Design the shaft by which the operator raises the knee of a milling machine. It runs through the knee casting, from a bevel pinion inside to a loose hand crank outside.

All distances run along the shaft from the point where the bevel axes meet. The pinion has a 16 mm bore, ends at 64 mm and is cross-drilled 5 mm at 56 mm. Two 6205 bearings (25 mm bore, 15 mm wide) sit at 64 to 79 and 357 to 372 mm. Between them the casting leaves a 52 mm passage. A dial collar with a 22 mm bore covers 372 to 422 mm. The crank has a 14 mm square socket and goes on from 458 to 484 mm.

Lifting takes about 6 N m at the crank. The inner end runs in an oily, dusty casting. Yearly need: 200.

Torque is small, so the neighbours set the diameters. On the 14 mm square, 6 N m gives 6,000 / (0.208 × 14³) = 10.5 MPa, and about as much at the pinion's pin hole. Plain C45 is ample.

I use 31.75 mm bright bar and leave it as bought between the bearings, where the 52 mm passage clears it. Only the two ends are turned. The bar's own diameter then forms a 3.4 mm shoulder for each bearing, so no collar is needed.

The bearing seats are ground to 25.01 mm for a light press. The pinion and collar seats are 0.02 mm under their bores, so those parts slide on. The cross hole is 4.99 mm, tight on its 5 mm pin.

Outside, the end is turned to 18 mm before the 14 mm square is milled. That takes the sharp corners off the square, so the loose crank slips on easily.

The model, in CadQuery:

```python
"""Crank shaft."""

import cadquery as cq

SLIP = 0.02
SEAT = 0.01
CRANK_INNER = 64
CRANK_BOSS = 372
CRANK_TIP = 484
CRANK_PIN = 56
CRANK_SQUARE = (14, 26)


def stepped(start, *steps, lead=0.5):
    """Diameters, each up to its z, with a chamfer at both ends."""
    body = cq.Workplane("XY")
    low = start
    for d, z in steps:
        body = body.union(cq.Workplane("XY", origin=(0, 0, low)).circle(d / 2).extrude(z - low))
        low = z
    return body.faces("<Z or >Z").edges().chamfer(lead)


def square_end(flats, d, z0, z1):
    return (
        cq.Workplane("XY", origin=(0, 0, z0))
        .rect(flats + 2 * d, flats + 2 * d)
        .rect(flats, flats)
        .extrude(z1 - z0)
    )


def cross_hole(d, z, across):
    return cq.Workplane("YZ", origin=(0, 0, z)).circle(d / 2).extrude(across / 2, both=True)


def make_crank_shaft():
    shaft = stepped(
        36,
        (16 - SLIP, CRANK_INNER),
        (25 + SEAT, CRANK_INNER + 15),
        (31.75, CRANK_BOSS - 15),
        (25 + SEAT, CRANK_BOSS),
        (22 - SLIP, CRANK_TIP - CRANK_SQUARE[1]),
        (18, CRANK_TIP),
        lead=1,
    )
    return (
        shaft
        .cut(square_end(CRANK_SQUARE[0], 19, CRANK_TIP - CRANK_SQUARE[1], CRANK_TIP))
        .cut(cross_hole(5 - SEAT, CRANK_PIN, 20))
    )


result = make_crank_shaft()
```
